- Covers a box with three clear hand syringes. Pupils must be able to read the water in each from above.
- Datum: inner face of the front wall, middle of the box, deck top.
- Front and rear walls: inner faces 57 mm apart, 3 mm thick, 114 mm wide. Each has slots 9.92 × 2.92 mm at ±44 mm, centred 24 mm up.
- Syringes: 14 mm barrels, axes at 0 and ±32.5 mm, 13 mm up. Their printed scale faces up and runs from 5 mm (empty) to 46.4 mm (5 ml) behind the datum.
- Load: a thumb's 50 N on a plunger pushes the rear wall toward the front one.
- No glue; it comes off again for service.
- Yearly need: 3,000.

Reading the scale and keeping the walls apart settle this piece. It is a 57 × 114 mm panel, laser-cut from 3 mm plywood, as wide as the walls so that it bears along their whole length.

Two 10 mm tabs on each long edge pass through the walls and end flush with their outer faces. They are 0.08 mm longer than the slots and hold by friction alone, so the lid pulls off with a wall.

Over each barrel is a window 35 × 7.5 mm. It runs from 11 to 46 mm behind the front wall, which shows the scale from about 0.7 ml to just under 5 ml. That misses the need: from above, a nearly empty syringe can't be read, nor can the 5 ml mark. The windows, drawn here at 35 mm, must become 49 mm long, still centred: they then run from 4 to 53 mm, clear the whole scale and leave 4 mm of plywood at each end. The strips between windows are 25 mm wide. Even with all 50 N through the lid, the section across the windows carries 50/(91.5 × 3) = 0.2 MPa.

The underside lies at 22.5 mm and the barrels reach 20 mm, so nothing rubs.

The model, in CadQuery:

```python
"""Lid. Origin: middle of its underside, 28.5 mm behind the front wall's inner face and 22.5 mm above the deck; X points to the rear wall, Z up."""

import cadquery as cq

T = 3
TAB_LEAD = 0.4              # lead-in at every tab's corners
BOX_GAP = 57
BOX_W = 114
BOX_TAB = 10
BOX_TAB_Y = 44
CONTROL_PITCH = 32.5
WINDOW_L, WINDOW_W = 35, 7.5


def tabs(span, width):
    """A strip along X whose two ends are tabs; laid across the panel, both stand out."""
    return (
        cq.Workplane("XY")
        .rect(span, width)
        .extrude(T)
        .edges("|Z")
        .chamfer(TAB_LEAD)
    )


tab_y = BOX_TAB_Y
strip = tabs(BOX_GAP + 2 * T, BOX_TAB)

panel = (
    cq.Workplane("XY")
    .rect(BOX_GAP, BOX_W)
    .extrude(T)
    .union(strip.translate((0, -tab_y, 0)))
    .union(strip.translate((0, tab_y, 0)))
    .faces(">Z")
    .workplane(origin=(0, 0, T))
    .pushPoints([(0, -CONTROL_PITCH), (0, 0), (0, CONTROL_PITCH)])
    .rect(WINDOW_L, WINDOW_W)
    .cutThruAll()
)

result = panel
```
